Users take the vial turret off an injector by hand, and this nut is what holds it down. Take the turret's top face as datum. An M4 stud on the axis ends level with that face, and its thread starts 4.5 mm below. Round the stud is a hole 9.15 mm across and 5.7 mm deep. The turret sits on a 13.8 mm seat, and the needle presses down with 12 N at 38 mm from the axis, so the nut must keep it from tipping. A door passes 7.5 mm above the datum. Solvent may splash on it. The moulding shop has no unscrewing cores. 4,000 are needed a year.

To stop the turret tipping over the edge of its seat, the nut must pull with 12 x (38 - 6.9)/6.9 = 54 N. The M4 thread takes about 0.12 x 54 x 4 = 26 N mm of torque, and friction under the nut's seat, 5.4 mm from the axis, another 0.3 x 54 x 5.4 = 87 N mm. The sum of 113 N mm is about 8 N at the edge of a 27 mm rim, easy for fingers. The rim has 36 flutes, 0.5 mm deep.

The stud doesn't rise above the turret, so the thread has to go down to it. A sleeve 8.6 mm across reaches 5.3 mm into the hole and holds a brass M4 insert, 6 mm long. The insert wears better than a plastic thread and needs no unscrewing core.

The head is 6 mm high and stays 1.5 mm under the door. Its rim and top are cored from below to about 1.8 mm, to avoid sinks. The middle is cored from above: solid, it would be 4 mm thick round its hole, and its top would sink. A recess in the top, 8.8 mm across and 4 mm deep, leaves 1.8 to 2 mm. A 12.5 mm seat in the middle does the clamping, and the rim stays 0.3 mm clear. PA6 is tough and stands most solvents. But it swells, by about 0.7% in room air and 2% when soaked. That is 0.06 to 0.18 mm on a sleeve 9 mm across, which would have only 0.12 mm of play in the hole, so the nut could jam. At 8.6 mm across the sleeve has 0.5 mm of play, and that still leaves 1.8 mm round the insert.

The part in CadQuery (millimetres):

```python
"""Turret nut. It clamps with its seat, straight over the seat that the turret sits on; its rim stays clear."""

import math
import cadquery as cq

PRESS_INSERT = 0.05
HUB_THREAD = 4
NUT_D, NUT_H, NUT_FLUTES, NUT_FLUTE = 27, 6, 36, 0.5
NUT_WALL, NUT_SLEEVE, NUT_SEAT, NUT_INSERT = 1.8, (8.6, 5.3), (12.5, 0.3), (5, 6)  # across, long; the sleeve has room to swell
NUT_RECESS = (8.8, 4)  # across, deep; it cores the middle from above, against sinks


def polar(r, angle):
    return r * math.cos(math.radians(angle)), r * math.sin(math.radians(angle))


def inset(points, amount):
    """Moves the sides of a counterclockwise outline in; its corners stay sharp."""
    moved = []
    for a, b, c in zip([points[-1], *points[:-1]], points, [*points[1:], points[0]]):
        l1, l2 = math.dist(a, b), math.dist(b, c)
        n1 = (a[1] - b[1]) / l1, (b[0] - a[0]) / l1
        n2 = (b[1] - c[1]) / l2, (c[0] - b[0]) / l2
        scale = amount / (1 + n1[0] * n2[0] + n1[1] * n2[1])
        moved.append((b[0] + scale * (n1[0] + n2[0]), b[1] + scale * (n1[1] + n2[1])))
    return moved


def prism(points, z, height, slope):
    """Raises an outline; its sides lean in by slope degrees."""
    low = [(x, y, z) for x, y in points]
    high = [(x, y, z + height) for x, y in inset(points, height * math.tan(math.radians(slope)))]
    sides = [[low[i - 1], low[i], high[i], high[i - 1]] for i in range(len(points))]
    faces = [cq.Face.makeFromWires(cq.Wire.makePolygon(p, close=True)) for p in [low, high, *sides]]
    return cq.Workplane(obj=cq.Solid.makeSolid(cq.Shell.makeShell(faces)))


def cone(d, z, amount, slope):
    """Extrudes a disc up or down from z; its side leans in by slope degrees."""
    height = abs(amount)
    end = d / 2 - height * math.tan(math.radians(slope))
    way = cq.Vector(0, 0, math.copysign(1, amount))
    return cq.Workplane(obj=cq.Solid.makeCone(d / 2, end, height, cq.Vector(0, 0, z), way))


r, (sleeve, long), (seat, rim) = NUT_D / 2, NUT_SLEEVE, NUT_SEAT
flutes = [polar(r - depth, (k + share) * 360 / NUT_FLUTES) for k in range(NUT_FLUTES) for share, depth in ((0, 0), (0.45, 0), (0.72, NUT_FLUTE))]
bore = cq.Workplane("XY", origin=(0, 0, -long)).circle((NUT_INSERT[0] - PRESS_INSERT) / 2).extrude(NUT_INSERT[1])

result = (
    prism(flutes, rim, NUT_H - rim, 1)
    .cut(cone(NUT_D - 2 * NUT_WALL - NUT_FLUTE, rim, NUT_H - NUT_WALL - rim, 1))
    .union(cone(seat, NUT_H - NUT_WALL, NUT_WALL - NUT_H, 1))
    .union(cone(sleeve + 0.1, NUT_H - NUT_WALL, NUT_WALL - NUT_H - long, 0.5))
    .cut(cone(NUT_RECESS[0], NUT_H, -NUT_RECESS[1], 1))
    .cut(bore)
    .cut(cone(HUB_THREAD + 0.5, NUT_INSERT[1] - long, NUT_H + long - NUT_INSERT[1], 1))
)
```
